- Links an air cylinder's rod to a valve head and passes through glue seals. Stroke 5 mm.
- Datum: the rod's end face, z toward the head.
- Rod: M4 thread, 9 mm deep, behind a 60° countersink 5.2 mm across.
- Head: starts at z 68.2, with M4 thread 7.3 mm deep behind a 60° countersink 4.96 mm across.
- Guides of 5 mm bore and PTFE lips lie between z 15.7 and 29.7 when open, and 5 mm further on when shut. Play must stay under 0.05 mm.
- Glue passes through a 6.2 mm bore, at z 57.7 to 63.5 when open; leave it as much room as possible.
- When shut, the first 6.5 mm are in reach of a spanner.
- Pull: 185 N. Joints must stay centred.
- 1,500 a year, in silicone at 1 MPa.

The seals need a smooth, corrosion-free surface, so the stem is 316 bar, turned, then ground and polished to 4.96 mm, 0.04 mm under the guides.

Each end has an M4 stud and a 60° cone. Tightened into the countersink to 0.8 N m, the cone centres the joint and preloads the thread with some 850 N. The weakest section is the 3.1 mm thread relief, where the preload makes 113 MPa and the 185 N at most 25 MPa more. With the twist of tightening this comes to some 165 MPa, against the 205 MPa at which annealed 316 yields; the higher torque usual for M4 screws would overload it. The front cone also opens the seal lips during assembly.

A waist of 3.5 mm, 8 mm long with sloping ends, lies in the 6.2 mm bore when the valve is open. It leaves 20.6 mm² for glue; the full diameter would leave 10.9 mm².

Two flats, 4 mm apart from z 4 to 7, take a spanner while the head is tightened. When shut, 2.5 mm of them are in reach, and they never enter the guides. A 4 mm neck lies next to the rod.

The model, in CadQuery:

```python
"""Stem."""

from math import radians, tan
import cadquery as cq

EDGE = 0.3  # broken edge and small lead-in
LEAD = 0.5  # lead-in of small threads and pilots
CONE_ANGLE = 60  # of cone seats, and of the lead-ins that seals pass
CONE_SLOPE = 1 / tan(radians(CONE_ANGLE / 2))
M4 = (4, 0.7, 3.3)
LIFT = 3.5
SEAT_RESERVE = 1  # room behind the piston when the head is seated; the lengths give it within 0.6, and nothing is set
BARREL_L = 27
COVER_T = 3
RING_GROOVE_W = 1.3
RING_LIP = 0.8
COVER_SEAT_DEPTH = RING_LIP + RING_GROOVE_W + COVER_T
ROD_OUT = 9.3
ROD_MOUTH_D = 5.2
PISTON_T = 6
HUB_H = 0.5
PISTON_L = PISTON_T + 2 * HUB_H
BUMPER_T = 1
PISTON_Z = COVER_SEAT_DEPTH + SEAT_RESERVE + BUMPER_T - HUB_H + LIFT
ROD_Z = PISTON_Z + PISTON_L
ROD_L = BARREL_L + ROD_OUT - ROD_Z
SPACER_L = 17
BODY_Z = BARREL_L + SPACER_L
BODY_L = 45
SPIGOT_L = 11
SPIGOT_END = BODY_L + SPIGOT_L
GUIDE_BORE = 5
STEM_D = GUIDE_BORE - 0.04
SEAT_SLEEVE_L = 4.5
SEAT_FLANGE_T = 2.5
SEAT_COLLAR_L = 2.5
SUCK_BORE, SUCK_L, SUCK_MOUTH = 8, 2, (8.6, 0.8)  # the head's land draws 0.1 ml back in this bore; lead-in of 20 degrees
SEAT_Z = BODY_Z + SPIGOT_END - SEAT_SLEEVE_L
SEAT_FLANGE_TOP = SEAT_SLEEVE_L + SEAT_FLANGE_T
SEAT_L = SEAT_FLANGE_TOP + SEAT_COLLAR_L
SEAT_CONE_TOP = SEAT_L - SUCK_MOUTH[1] - SUCK_L
HEAD_BASE_D = 5.6
HEAD_Z = SEAT_Z + SEAT_CONE_TOP - (SUCK_BORE - HEAD_BASE_D) / 2 + LIFT
STEM_FOOT_L, STEM_STUD_L, STEM_RELIEF = 7.5, 6.7, (3.1, 1.4)
STEM_CONE_L = (STEM_D - M4[0]) / 2 * CONE_SLOPE
STEM_RIM_L = (ROD_MOUTH_D - STEM_D) / 2 * CONE_SLOPE  # the rear cone's rim lies this far inside the rod's end
STEM_NECK_D, STEM_NECK_L = 4, 3.2
WAIST_D, WAIST_L, WAIST_RAMP, STEM_COLLAR_L = 3.5, 8, 1.8, 0.6  # lets the glue through the seat
STEM_FLATS, STEM_FLAT_Z, STEM_FLAT_L = 4, 4, 3  # for a spanner; they come out of the gland when the valve is shut
STEM_Z = ROD_Z + ROD_L
STEM_L = HEAD_Z - STEM_Z


def turned(points):
    """Solid of revolution about z from a contour of diameters and heights."""
    return (
        cq.Workplane("XZ")
        .polyline([(d / 2, z) for d, z in points])
        .close()
        .revolve(360, (0, 0, 0), (0, 1, 0))
    )


def to_axis(points):
    """Solid of everything between a contour and the axis."""
    return turned([(0, points[0][1]), *points, (0, points[-1][1])])


def band(inner, outer, z, width):
    """A ring or a groove."""
    return turned([(inner, z), (outer, z), (outer, z + width), (inner, z + width)])


def shaft_end(d, z, way, size=EDGE):
    """A chamfered shaft end at z, the shaft running on along way."""
    return [(d - 2 * size, z), (d, z + way * size)]


STEM_FOOT = [*shaft_end(M4[0], -STEM_FOOT_L, 1, LEAD), (M4[0], -STEM_RIM_L - STEM_CONE_L), (STEM_D, -STEM_RIM_L)]
STEM_STUD = [*shaft_end(M4[0], STEM_L + STEM_STUD_L, -1, LEAD), (M4[0], STEM_L + STEM_CONE_L), (STEM_D, STEM_L)]
STEM_RELIEF_ZS = (-STEM_RIM_L - STEM_CONE_L - STEM_RELIEF[1], STEM_L + STEM_CONE_L)
WAIST_TOP = STEM_L - STEM_COLLAR_L
STEM_WAIST = [(STEM_D, WAIST_TOP), (WAIST_D, WAIST_TOP - WAIST_RAMP), (WAIST_D, WAIST_TOP - WAIST_RAMP - WAIST_L),
              (STEM_D, WAIST_TOP - 2 * WAIST_RAMP - WAIST_L)]

stem = to_axis(STEM_STUD + STEM_WAIST + STEM_FOOT[::-1])
for z in STEM_RELIEF_ZS:
    stem = stem.cut(band(STEM_RELIEF[0], 2 * STEM_D, z, STEM_RELIEF[1]))
stem = stem.cut(band(STEM_NECK_D, 2 * STEM_D, 0, STEM_NECK_L))
flats = (
    cq.Workplane("XY")
    .workplane(offset=STEM_FLAT_Z)
    .rarray(STEM_FLATS + STEM_D, 1, 2, 1)
    .rect(STEM_D, STEM_D)
    .extrude(STEM_FLAT_L)
)

result = stem.cut(flats)
```
